On the tail of a 3 g aircraft, a 0.5 mm carbon post that stiffens the fin must stand on a 0.5 mm carbon boom. Datum is the point where their axes meet. The post leans 7° rearward from square to the boom, in the upright plane, and its lower end is 0.3 mm above the boom's axis. A foam tailplane lies 0.55 to 0.85 mm above that axis and may be cut through. A 0.3 mm cross spar has its axis 1.65 mm behind the datum. The fin, 0.5 mm thick, rests on top of this piece. Fin and rudder together bring about 2 mN sideways, some 12 mm up. The workshop needs 20 a year.

Two thin rods that cross have almost no contact to glue, so each gets a socket in a small ABS block.

The block's outline is cut from 3 mm sheet, and the thickness becomes its length along the boom. It then reaches 1.5 mm behind the datum and just meets the cross spar, which locates the spar.

It is 1.6 mm wide, which leaves 0.52 mm beside the 0.55 mm holes. It reaches 0.9 mm below the boom's axis and 1.6 mm above. The top therefore stands 0.75 mm clear of the tailplane and gives the fin a seat, and the post has about 1.3 mm of socket.

The boom's hole goes right through, with a 0.2 mm lead-in at the front. The post's hole leans 7° and opens into it. Both are drilled in one jig, because their angle sets the fin. The air load is only 2 mN × 12 mm = 0.024 mN·m.

CAD program (build123d, mm):

```python
"""Fin foot. Stands through the tailplane, and holds the fin's post on the boom. The origin is on the boom's axis at the block's rear end, 1.5 mm behind the datum; Z runs forward and Y up."""

import math
from build123d import *

ROD_D = 0.5
ROD_BORE = 0.55
BOOM_PITCH = 13
LEAD_IN = 0.1  # a third of the radius on the block's long edges
MOUTH = 0.2  # the chamfer on a bore that a wire or rod is led into
MOUNT_BELOW = 0.9
FOOT_L, FOOT_W, FOOT_ABOVE = 3, 1.6, 1.6
FIN_PITCH = 6


def cos(degrees):
    return math.cos(math.radians(degrees))


def drilled(d, depth, lead=MOUTH):
    """The room of a hole with a lead-in, from the origin down."""
    with BuildPart(mode=Mode.PRIVATE) as room:
        with BuildSketch(Plane.XZ):
            Polygon((0, 0), (0, -depth), (d / 2, -depth), (d / 2, -lead), (d / 2 + lead, 0), align=None)
        revolve(axis=Axis.Z)
    return room.part


POST_LEAN = Rot(0, FIN_PITCH - BOOM_PITCH, 0)


def boom_block(length, width, above):
    """Along Z on the boom, with Y up; the boom enters from the front."""
    with BuildPart() as block:
        with BuildSketch():
            with Locations((0, -MOUNT_BELOW)):
                RectangleRounded(width, MOUNT_BELOW + above, 3 * LEAD_IN, align=(Align.CENTER, Align.MIN))
        extrude(amount=length)
        with Locations((0, 0, length)):
            add(drilled(ROD_BORE, length), mode=Mode.SUBTRACT)
    return block.part


POST_SOCKET_L = FOOT_ABOVE / cos(BOOM_PITCH - FIN_PITCH)
POST_MOUTH = Plane(Pos(0, 0, FOOT_L / 2) * Plane.YZ.location.inverse() * POST_LEAN).offset(POST_SOCKET_L)

with BuildPart() as foot:
    add(boom_block(FOOT_L, FOOT_W, FOOT_ABOVE))
    with Locations(POST_MOUTH):
        Cylinder(ROD_BORE / 2, 2 * POST_SOCKET_L - ROD_D / 2, mode=Mode.SUBTRACT)

result = foot.part
```
